A desktop robot arm has to stand firmly on a plain lab table, and this part joins the two. Datum: the arm's vertical axis, x to the front.
- The arm's foot is 7 mm thick and covers x = −75 to +65 and y = ±65. It has four 5.5 mm holes on a 114 mm square, and M5 × 14 screws come from above.
- Nothing may stand out below, since the part lies flat on the table.
- Users hold it down with bench clamps or with M6 bolts. Both must be reachable with the arm in place.
- The arm can load it with 50 N m in any direction.
- Bench room is 180 mm along x and 220 mm along y.
- Dry indoor air; 50 a year.

The M5 screws reach 14 − 7 = 7 mm below the foot. A plate 8 mm thick gives them 7 mm of thread and keeps their tips off the table.

The foot is 130 mm wide, so I make the plate 186 mm in y. That leaves 28 mm on each side for a clamp's jaw. Four 6.6 mm holes on 92 × 158 mm take M6 bolts, 14 mm outside the foot's edge, where a socket fits. Along x, 128 mm is enough to carry the 114 mm square.

Tipped sideways by 50 N m, a pair of bolts pulls 50 / 0.158 = 316 N. The foot lifts the plate by its M5 screws, 22 mm in from the bolts, and bends it there with 316 × 22 = 7.0 N m, or 5.5 MPa in the 118 × 8 mm that the two holes leave. Tipped to the front or rear, where the bolts stand only 92 mm apart, a pair pulls 50 / 0.092 = 543 N, or 272 N each. Even if each bolt bends only the 36 mm of plate about it, less the 5 mm hole, 272 × 22 = 6.0 N m gives 18 MPa. 6061-T6 yields at about 240 MPa, so the plate holds in every direction.

6061-T6 plate is light to carry. The outline is cut by laser and the holes are drilled and tapped, so no tooling is needed. Corners have 10 mm radii and the top edge a 0.3 mm chamfer, for the hands.

The part in build123d (millimetres):

```python
"""Mounting plate. It is bolted through its four outer holes, or clamped, to the table."""

from build123d import *

PLATE_SIZE, PLATE_R, PLATE_HOLES, PLATE_HOLE_D = (128, 186, 8), 10, (92, 158), 6.6
FOOT_BOLTS = 114


def grid(width, height):
    return [(x * width / 2, y * height / 2) for x, y in ((-1, -1), (1, -1), (1, 1), (-1, 1))]


def discs(points, diameter, z=0):
    return Sketch([Face(Wire.make_circle(diameter / 2, Plane((x, y, z)))) for x, y in points])


with BuildPart() as plate:
    with BuildSketch():
        RectangleRounded(*PLATE_SIZE[:2], PLATE_R)
    extrude(amount=PLATE_SIZE[2])
    chamfer(plate.edges().group_by(Axis.Z)[-1], 0.3)
    extrude(discs(grid(FOOT_BOLTS, FOOT_BOLTS), 5), PLATE_SIZE[2], mode=Mode.SUBTRACT)  # M5
    extrude(discs(grid(*PLATE_HOLES), PLATE_HOLE_D), PLATE_SIZE[2], mode=Mode.SUBTRACT)

result = plate.part
```
